Design the hub for a driven wheel of a restaurant robot. It carries a bonded rubber tyre of 125 mm outside and 113 mm inside diameter, 36 mm wide. Zero is the tyre's mid-plane, and plus is outward. The axle is 12 mm in diameter and ends at +17.5, with an M5 thread in its end for a 15 mm washer. An 18 mm spacer gives the hub its inner stop at +5. A 4 × 4 × 10 mm key sits at +6 to +16 and stands 1.5 mm out of the axle. The bearing housing, 48 mm in diameter, reaches out to 0, and its outer bearing is centred at −9. The tyre carries up to 250 N, and the drive peaks at 7.6 N m. Floors may be wet. 400 hubs a year.

The housing reaches the tyre's mid-plane, so the hub must go round it. It is therefore a dish: a web outside the housing, with the rim running back over it. This keeps the tyre's middle only 9 mm from that of the outer bearing.

Aluminium 6061-T6 turns quickly from bar, doesn't rust on wet floors and is light. The dish is 92 mm wide inside, 22 mm clear of the housing all round. The web starts 5 mm beyond the housing's end.

The web is 13 mm thick and gives the key its full length. At 7.6 N m the key pushes with 7,600 / 6 = 1,267 N on 6 × 1.5 mm, so 141 MPa, about half the alloy's yield. The keyway runs right through and is broached in one pass.

The outer face is at +18, 0.5 mm beyond the axle's end, so the washer clamps the hub and not the axle. The rim is a plain cylinder, which seals easily in the tyre's mould.

The part in FreeCAD (millimetres):

```python
"""Wheel hub. z runs outward along the axle; the tyre's mid-plane, the brief's zero, is at z = 71."""

import FreeCAD as App
import Part
from FreeCAD import Vector

LEAD_IN = 0.5
WHEEL_D, WHEEL_W, TRACK, TREAD = 125, 36, 420, 6
SWING_X = 139
BEARING_BORE = 12
BEARING_W = 10
SPACER_L = 9
BEARING_Z = [38, 38 + BEARING_W + SPACER_L]
CIRCLIP_Z = BEARING_Z[1] + BEARING_W
WEB_Z, WHEEL_Z, HUB_DISH = CIRCLIP_Z + SPACER_L, TRACK / 2 - SWING_X - WHEEL_W / 2, 92
WHEEL_KEY = (4, 10, 2.5, 1.8)


def turned(*profile):
    """A piece revolved about z from its (diameter, z) corners."""
    points = [Vector(d / 2, 0, z) for d, z in profile]
    section = Part.Face(Part.makePolygon(points + points[:1]))
    return section.revolve(Vector(0, 0, 0), Vector(0, 0, 1), 360)


def keyway(key, bore, low, high):
    return Part.makeBox(bore / 2 + key[3], key[0], high - low, Vector(0, -key[0] / 2, low))


HUB_D = WHEEL_D - 2 * TREAD

face = WHEEL_Z + WHEEL_W
hub = turned((BEARING_BORE, WEB_Z + LEAD_IN), (BEARING_BORE + 2 * LEAD_IN, WEB_Z), (HUB_DISH, WEB_Z), (HUB_DISH, WHEEL_Z + LEAD_IN),
             (HUB_DISH + 2 * LEAD_IN, WHEEL_Z), (HUB_D, WHEEL_Z), (HUB_D, face), (BEARING_BORE, face))
hub = hub.cut(keyway(WHEEL_KEY, BEARING_BORE, WEB_Z, face))

result = hub
Part.show(result)
```
